Woodworkers set the drilling depth of a boring machine by hand, several times a day, with this part. The carriage stops against its rear end.
- Holder: a fixed post 20 mm thick, tapped M10 × 1.25 right through. An 8.4 mm lock nut sits on its front side.
- Stopping point: anywhere from 10 to 86 mm behind the post.
- Adjustment: from the front, with fingers. The nut does the locking.
- Room: the machine's front plate stands 140 mm ahead of the post; keep 30 mm free there for fingers. The deck lies 32 mm below the screw's axis.
- Force: 780 N pushing along the axis, ten times a minute.
- Dust and a little oil.
- 300 a year.

The length follows from the shallowest setting: 86 mm behind the post, 20 in it and 8.4 for the nut make 114.4 mm. The shank is 118 mm, so the head still clears the nut by 3.6 mm.

The thread runs over 115.5 mm of the shank. One turn moves the stop by 1.25 mm, so a tenth of a turn changes the depth by about 0.1 mm.

At full reach the screw is a slender strut, free at its end. With a core of 8.47 mm it would buckle at π² × 210,000 × 253 / (4 × 86²), or about 17.7 kN, over twenty times the load.

The head is 25 mm across and 16 mm long, knurled for the fingers. It clears the deck by 19.5 mm. At the deepest setting 36 mm remain between it and the front plate.

Free-cutting steel 11SMnPb30 is strong enough and turns, threads and knurls easily. Shank and head are one piece from bar, blackened.

CAD program (FreeCAD, mm):

```python
"""Depth screw."""

import FreeCAD as App
import Part
from FreeCAD import Vector

CHAMFER = 1
STOP_L = 118
STOP_HEAD_D = 25
STOP_HEAD_L = 16

shaft = Part.makeCylinder(10 / 2, STOP_L)
head = Part.makeCylinder(STOP_HEAD_D / 2, STOP_HEAD_L, Vector(0, 0, STOP_L))
screw = shaft.fuse(head).removeSplitter()

# both ends chamfered
ends = [
    e for e in screw.Edges
    if abs(e.CenterOfMass.z) < 1e-4 or abs(e.CenterOfMass.z - (STOP_L + STOP_HEAD_L)) < 1e-4
]
screw = screw.makeChamfer(CHAMFER, ends)

result = screw
Part.show(result)
```
